A flat band of cables, 22 mm wide and centred on y −77.5, rolls back and forth beside a precision stage. It needs a channel to lie in. Take x from mid-travel, y from the stage's centreline and z from the granite, which the channel must not touch.

On one side is the base, with its face at y −57.5 and M2.5 threads at x −90, 10, 110, z 6.5. At both ends are plates that overlap the channel up to x ±135.5. They leave it the space below z 2 across the floor, y −60 to −57.5 beside the base up to z 11, and the space outside y −96 up to z 21, less a 2 mm corner radius. Each plate has an M2.5 thread in its y −96 face, at x ±131, z 14.

Four press-in standoffs for a cover need Ø4.2 holes at x −62.5 and −12.5, y −91 and −64. Stay inside y −100. The only load is the band. We build 300 a year.

A long, lightly loaded channel suits bent sheet. It is 1.5 mm 5052-H32, which bends to an inside radius of one thickness without cracking, laser cut, bent and anodised. Milling it from solid would turn most of a bar into chips. The standoff holes end 1.4 mm from the bends, less than the sheet's thickness, and bending would pull them out of round. So they are laser cut as 3.5 mm pilots and drilled to 4.2 mm after bending.

The floor lies from z 0.5 to 2, clear of the granite and just under the end plates. The inner flange stops at z 10.5, below the plates' step, and has three 2.9 mm holes for the base screws. The outer wall rises to z 19 and guards the band; its top corners are rounded by 2 mm.

The end screws are countersunk so that nothing stands out from the side. In 1.5 mm sheet the cone runs into a 3.6 mm hole. The length of 270.7 mm leaves 0.15 mm at each end.

The model, in CadQuery:

```python
"""Tray."""

import cadquery as cq

WIDTH = 155
CLEAR = {2: 2.4, 2.5: 2.9, 3: 3.4, 4: 4.5, 5: 5.5}
SUNK_HEAD = 2.24  # ISO 10642 head, in diameters


def row(count, pitch, middle=0):
    return [middle + pitch * (i - (count - 1) / 2) for i in range(count)]


def grid(us, vs):
    return [(u, v) for u in us for v in vs]


SEAM = 0.3  # play in length between the end plates, both ends together
GUIDE_L, TONGUE = 253, 9
BASE_L, BASE_W = GUIDE_L + 2 * TONGUE - SEAM, 115
SIDE = BASE_W / 2
CABLE_SIDE = SIDE - WIDTH
PLATE_SCREW_X = (GUIDE_L + TONGUE) / 2
LIFT = 0.5
TRAY_T, TRAY_TOP, TRAY_R = 1.5, 19, 2
TRAY_Z = LIFT + TRAY_T
TRAY_SCREW_Z, TRAY_HOLE = 14, 3.6
TRAY_SCREWS = grid(row(2, 2 * PLATE_SCREW_X), [TRAY_SCREW_Z])
TRAY_LIP, LIP_SCREWS = 10.5, grid(row(3, 100, 10), [6.5])  # the inner flange is screwed to the base with a ball-end key
LOOP_Y = (CABLE_SIDE - SIDE) / 2
STANDOFF_D = 4.2
STANDOFFS = grid((-62.5, -12.5), row(2, 27, LOOP_Y))

section = [(-SIDE, LIFT), (-SIDE, TRAY_LIP), (-SIDE - TRAY_T, TRAY_LIP), (-SIDE - TRAY_T, TRAY_Z),
           (CABLE_SIDE + TRAY_T, TRAY_Z), (CABLE_SIDE + TRAY_T, TRAY_TOP), (CABLE_SIDE, TRAY_TOP), (CABLE_SIDE, LIFT)]
tray = (
    cq.Workplane("YZ", origin=(-BASE_L / 2, 0, 0))
    .polyline(section)
    .close()
    .extrude(BASE_L)
)

# bends, inside and outside
tray = tray.edges("|X").edges(">>Z[1]").fillet(TRAY_T)
tray = tray.edges("|X").edges("<Z").fillet(2 * TRAY_T)

# top corners of the cable side
tray = tray.edges("|Y").edges(">Z").fillet(TRAY_R)

tray = (
    tray.copyWorkplane(cq.Workplane("XY", origin=(0, 0, TRAY_Z)))
    .pushPoints(STANDOFFS)
    .hole(STANDOFF_D, TRAY_T)
)
tray = (
    tray.copyWorkplane(cq.Workplane("XZ", origin=(0, -SIDE - TRAY_T, 0)))
    .pushPoints(LIP_SCREWS)
    .hole(CLEAR[2.5], TRAY_T)
)
tray = (
    tray.copyWorkplane(cq.Workplane("XZ", origin=(0, CABLE_SIDE, 0)))
    .pushPoints(TRAY_SCREWS)
    .cskHole(TRAY_HOLE, SUNK_HEAD * 2.5, 90, TRAY_T)
)

result = tray
```
